- Closes and opens a bench vise. A hand turns it through a sliding Ø13 handle with Ø17 ends.
- Datum: the plane where it pushes on a thrust washer (bore 18, outside 32); mm, positive into the vise.
- Sliding jaw: reamed Ø18 bore from 1.5 to 18. The washer lies in a Ø33 pocket that reaches to -2. Above, a cast hood comes forward to -8.
- On the screw behind the bore: a spring from 18 to 40, a 4 thick washer of bore 18, then a Ø4 x 28 spring pin that holds both.
- Fixed nut: Tr18 x 4 right-hand, from 106 to 150 when closed. The jaw opens 130, with full nut engagement to at least 110.
- Load: 12 kN tension, 44 N·m at the handle.
- Greased now and then; filings about. Yearly need: 3,000.

At 12 kN the thinnest section decides. That is the run-out groove ahead of the thread, Ø13.3 with 2 mm corner radii: 12 kN / 139 mm² = 86 MPa plus some torsion, comfortable for C45. The screw is turned from bar against a centre, threaded and cross drilled.

The shank is 17.9 mm, so it runs freely in the 18 mm bore. The thread starts at 96, 10 mm ahead of the nut when closed. The end at 272 keeps the nut full to 122 mm of opening and leaves 36 mm engaged at 130.

The head is 27 mm across, which gives a broad shoulder on the washer and enters the 33 mm pocket freely. It is 41 mm long, with a 13.5 mm cross hole centred 23.5 mm out, so the handle's ends pass 7 mm in front of the hood. A 4 mm hole at 46 takes the pin directly behind the washer.

The model, in CadQuery:

```python
"""Lead screw. Along z from the face of the head that bears on the jaw."""

from math import radians, tan
import cadquery as cq

CHANNEL_FRONT = -116
NOSE_X = -134
NOSE_BORE = 18
NOSE_PLAY = 0.1
THREAD_D, PITCH, FLANK = 18, 4, 15  # Tr18 x 4 to ISO 2904
ROOT_D, ROOT_FLAT = 13.5, 1.4  # groove of the screw, class 7e
SHANK_D, SHANK_LONG, THREAD_FROM = NOSE_BORE - NOSE_PLAY, 272, 96
RELIEF, RELIEF_D, RELIEF_R = 10, 13.3, 2  # round-cornered run-out just under the thread's root
SPRING_FITTED = 22
WASHER_THICK = 4
PIN_D = 4
SPRING_AT = CHANNEL_FRONT - NOSE_X
WASHER_AT = SPRING_AT + SPRING_FITTED
PIN_AT = WASHER_AT + WASHER_THICK + PIN_D / 2
HEAD_D, HEAD_LONG, HEAD_R = 27, 41, 2
HANDLE_AT = -23.5
HANDLE_HOLE = 13.5


def slope(degrees):
    return tan(radians(degrees))


def thread_turn(root_d, to_d):
    """One turn of a trapezoidal groove about z, widening from its root toward to_d."""
    flat, wide = ROOT_FLAT / 2, (ROOT_FLAT + abs(to_d - root_d) * slope(FLANK)) / 2
    corners = [(root_d / 2, -flat), (to_d / 2, -wide), (to_d / 2, wide), (root_d / 2, flat)]
    helix = cq.Wire.makeHelix(PITCH, PITCH, root_d / 2)
    return cq.Workplane("XZ").polyline(corners).close().sweep(helix, isFrenet=True)


shank, root, relief = SHANK_D / 2, RELIEF_D / 2, THREAD_FROM - RELIEF
turn = thread_turn(ROOT_D, THREAD_D + 1).val()
turns = cq.Workplane("XY").newObject(
    [turn.moved(cq.Location((0, 0, z))) for z in range(THREAD_FROM - PITCH, SHANK_LONG + PITCH, PITCH)]
)

screw = (
    cq.Workplane("XZ")
    .moveTo(0, -HEAD_LONG)
    .lineTo(HEAD_D / 2 - HEAD_R, -HEAD_LONG)
    .tangentArcPoint((HEAD_R, HEAD_R))
    .lineTo(HEAD_D / 2, 0)
    .lineTo(shank, 0)
    .lineTo(shank, relief)
    .lineTo(root + RELIEF_R, relief)
    .tangentArcPoint((-RELIEF_R, RELIEF_R))
    .lineTo(root, THREAD_FROM - RELIEF_R)
    .tangentArcPoint((RELIEF_R, RELIEF_R))
    .lineTo(shank, THREAD_FROM)
    .lineTo(shank, SHANK_LONG - shank + root)
    .lineTo(root, SHANK_LONG)
    .lineTo(0, SHANK_LONG)
    .close()
    .revolve(360, (0, 0, 0), (0, 1, 0))
    .cut(turns)
)
for at, d in ((HANDLE_AT, HANDLE_HOLE), (PIN_AT, PIN_D)):
    screw = screw.cut(cq.Workplane("YZ").center(0, at).circle(d / 2).extrude(HEAD_D, both=True))

result = screw
```
